The navigation sensors of a delivery robot must keep their places when its nose cover comes off. This part carries them on the frame. Datum: its own front plane, at the robot's middle; heights from the road, in mm.

- Frame plate directly behind its foot: six M6 bolts at x ±50, ±135 and ±220, height 480.
- It rises through a floor slot 474 wide at height 520.
- Locker wall 54 behind: two M5 ties at x ±130, height 800.
- Lidar, 109 across, 0.87 kg: base at 955, axis 33 ahead, three M4 screws on an 88 circle, to the left, ahead and to the right of the axis.
- Computer, 2.4 kg: M4 screws 214 x 110 apart round height 680.
- Two units at x ±180, height 700 (102 x 50), and one at 900 (52 x 26).
- Camera carrier: M4 at x ±103, heights 847 and 903.
- Bumps of 3 g. Cables need holding. 60 a year.

Everything hangs on one upright plane, so one bent sheet can carry it all, and the laser puts every hole of that plane in its place. The lidar sits beyond a bend, which may be 1 degree off, or 175 mm at a distance of 10 m, so its tilt must be calibrated against the cameras once all is mounted. I use 4 mm aluminium 5052: an M4 thread gets nearly six turns in it, so no unit needs nuts behind.

The foot is 472 mm wide and passes the slot with 1 mm on each side. Above it the plate widens to 500 mm, and its edges are bent back into 40 mm ribs from 535 to 800, where the computer hangs. The two ties steady it at the top of the ribs.

Higher up it narrows to a 140 mm neck, which bends forward into the lidar's shelf. The shelf reaches 87.5 mm ahead, to the lidar's front edge. At 3 g the lidar loads its bend with 26 N x 33 mm, or about 2 MPa, so it hardly moves.

Four pairs of slots form bridges for cable ties.

The part in build123d (millimetres):

```python
"""Mast. Stands on the frame and carries lidar, cameras and computers, so that they keep their calibration when a cover comes off.
Drawn lying on its back: y is the height from the road, z = 0 is the front plane and +z points ahead. So REAR means up here, FRONT down and DOWN back."""

import math
from build123d import *

SIDES = (-1, 1)
LIDAR_D = 109
LIDAR_Y = -352
LIDAR_Z = 955
FRONT_AXLE = -265
BUSH = (12, 14, 20, 12, 1)
SLEEVE_BORE = 8.2
SHIM = (SLEEVE_BORE, BUSH[2], 0.5)  # part of the front suspension, whose width sets where the frame plate and so the mast stand
PIVOT_SLEEVE = 91
BULKHEAD_T = 4
BULKHEAD_GAP = PIVOT_SLEEVE + 2 * SHIM[2]
TUBE = 30
TOP_Z = 505
MAST_T, MAST_HALF, MAST_FOOT, MAST_SHOULDER, MAST_NECK = 4, 250, 464, 800, 70
MAST_Y = FRONT_AXLE - BULKHEAD_GAP / 2 - BULKHEAD_T - MAST_T
MAST_BOLTS = [(s * x, z) for s in SIDES for x, z in ((50, 480), (135, 480), (220, 480))]
MAST_STAYS = [(s * 130, 800) for s in SIDES]
CARRIER_Z = (835, 935)
CARRIER_HALF = 85
CARRIER_FOOT = 26
LIDAR_PCD = 88
UNITS = {"Servo drive": ((130, 90, 34), (142, 70)), "Converter": ((74, 74, 32), (88, 50)), "Computer": ((200, 150, 62), (214, 110)),
         "Router": ((90, 70, 32), (102, 50)), "Satellite receiver": ((90, 70, 28), (102, 50)), "Inertial unit": ((40, 40, 22), (52, 26)), "Standby battery": ((90, 50, 30), (102, 34))}
MAST_UNITS = [("Computer", 0, 680, 0), ("Router", 180, 700, 0), ("Satellite receiver", -180, 700, 0), ("Inertial unit", 0, 900, 0)]
MAST_TIES = {"computer": (-45, 555, 0), "lidar": (140, 860, 90), "satellite": (-195, 800, 90), "radio": (195, 800, 90)}
CLEAR = {3: 3.4, 4: 4.5, 5: 5.5, 6: 6.6, 8: 9}  # ISO 273 clearance holes
UP = (0, 0, 1)
DOWN = (0, 0, -1)
FRONT = (0, -1, 0)
REAR = (0, 1, 0)
STANDING = (Align.CENTER, Align.CENTER, Align.MIN)


def sin(degrees):
    return math.sin(math.radians(degrees))


def cos(degrees):
    return math.cos(math.radians(degrees))


def both_sides(right):
    """The right half of an outline, followed by its mirror image."""
    return [*right, *[(-p[0], *p[1:]) for p in reversed(right) if p[0]]]


def outline(points, mode=Mode.ADD):
    """In the open BuildSketch: a polygon through (x, y) or (x, y, corner radius)."""
    if sum(a[0] * b[1] - b[0] * a[1] for a, b in zip(points, points[1:] + points[:1])) < 0:
        points = points[::-1]
    face = Face(Wire.make_polygon([p[:2] for p in points]))
    for x, y, radius in (p for p in points if len(p) > 2 and p[2]):
        face = face.fillet_2d(radius, [face.vertices().sort_by_distance((x, y, 0))[0]])
    add(face, mode=mode)


def holes(spots, d):
    """In the open BuildSketch: round holes."""
    with Locations(*spots):
        Circle(d / 2, mode=Mode.SUBTRACT)


def drill(spots, way, d, depth):
    """In the open BuildPart: holes from these spots along a direction."""
    with Locations(*[Plane(spot, z_dir=way) for spot in spots]):
        Cylinder(d / 2, depth, align=STANDING, mode=Mode.SUBTRACT)


def circle_of(pcd, angles, centre=(0, 0)):
    return [(centre[0] + pcd / 2 * cos(a), centre[1] + pcd / 2 * sin(a)) for a in angles]


def corners(wide, high, centre=(0, 0), turn=0):
    wide, high = (high, wide) if turn % 180 else (wide, high)
    return [(centre[0] + i * wide / 2, centre[1] + j * high / 2) for i in SIDES for j in SIDES]


def folded(path, thick):
    """The section of a bent sheet whose outer face follows the path, with the metal on its left; bends are square, with an inner radius of one thickness."""
    points = [Vector(*p) for p in path]
    ways = [(b - a).normalized() for a, b in zip(points, points[1:])]
    near, far = [], []
    for k, point in enumerate(points):
        before, after = ways[max(k - 1, 0)], ways[min(k, len(ways) - 1)]
        turn = round(before.cross(after).Z)
        across = point + Vector(UP).cross(before + after if turn else after) * thick
        near.append((point.X, point.Y, {1: 2 * thick, 0: 0, -1: thick}[turn]))
        far.append((across.X, across.Y, {1: thick, 0: 0, -1: 2 * thick}[turn]))
    with BuildSketch() as section:
        outline(near + far[::-1])
    return section.sketch


def flange(edge, out, rise, high, long, thick):
    """In the open BuildPart: a square flange. edge is the middle of its outer corner line; the flat sheet ends two thicknesses short of it."""
    plane = Plane(edge, out, Vector(out).cross(Vector(rise)))
    extrude(plane * folded([(-3 * thick, 0), (0, 0), (0, high)], thick), long / 2, both=True)


def tie_slots(ties):
    """In the open BuildSketch: a bridge between two slots for each cable tie."""
    for x, y, turn in ties.values():
        with Locations(Location((x, y), turn)), GridLocations(0, 11, 1, 2):
            SlotOverall(12, 5, mode=Mode.SUBTRACT)


def unit_screws(units):
    return [spot for name, x, y, turn in units for spot in corners(*UNITS[name][1], (x, y), turn)]


CARRIER_BOLTS = [(s * (CARRIER_HALF + CARRIER_FOOT - 8), z) for s in SIDES for z in (CARRIER_Z[0] + 12, CARRIER_Z[1] - 32)]
LIDAR_BOLTS = circle_of(LIDAR_PCD, (180, 270, 360))

edge, top = MAST_HALF - 2 * MAST_T, LIDAR_Z - 2 * MAST_T
rib = (TOP_Z + TUBE, MAST_SHOULDER)
with BuildPart() as mast:
    with BuildSketch():
        outline(both_sides([(edge - 6, MAST_FOOT, 5), (edge - 6, rib[0], 2), (edge, rib[0]), (edge, rib[1]), (edge - 6, rib[1], 2), (edge - 6, rib[1] + 30, 10), (120, top - 12, 10), (MAST_NECK, top - 12, 4), (MAST_NECK, top)]))
        holes(MAST_BOLTS + MAST_STAYS, CLEAR[6])
        holes(unit_screws(MAST_UNITS) + CARRIER_BOLTS, 4)
        tie_slots(MAST_TIES)
    extrude(amount=-MAST_T)
    for side in SIDES:
        flange((side * MAST_HALF, sum(rib) / 2, 0), (side, 0, 0), DOWN, 40, rib[1] - rib[0], MAST_T)
    flange((0, LIDAR_Z, -MAST_T), REAR, UP, MAST_Y + MAST_T - LIDAR_Y + LIDAR_D / 2, 2 * MAST_NECK, MAST_T)
    drill([(x, LIDAR_Z, MAST_Y - LIDAR_Y - y) for x, y in LIDAR_BOLTS], FRONT, CLEAR[4], MAST_T)

result = mast.part
```
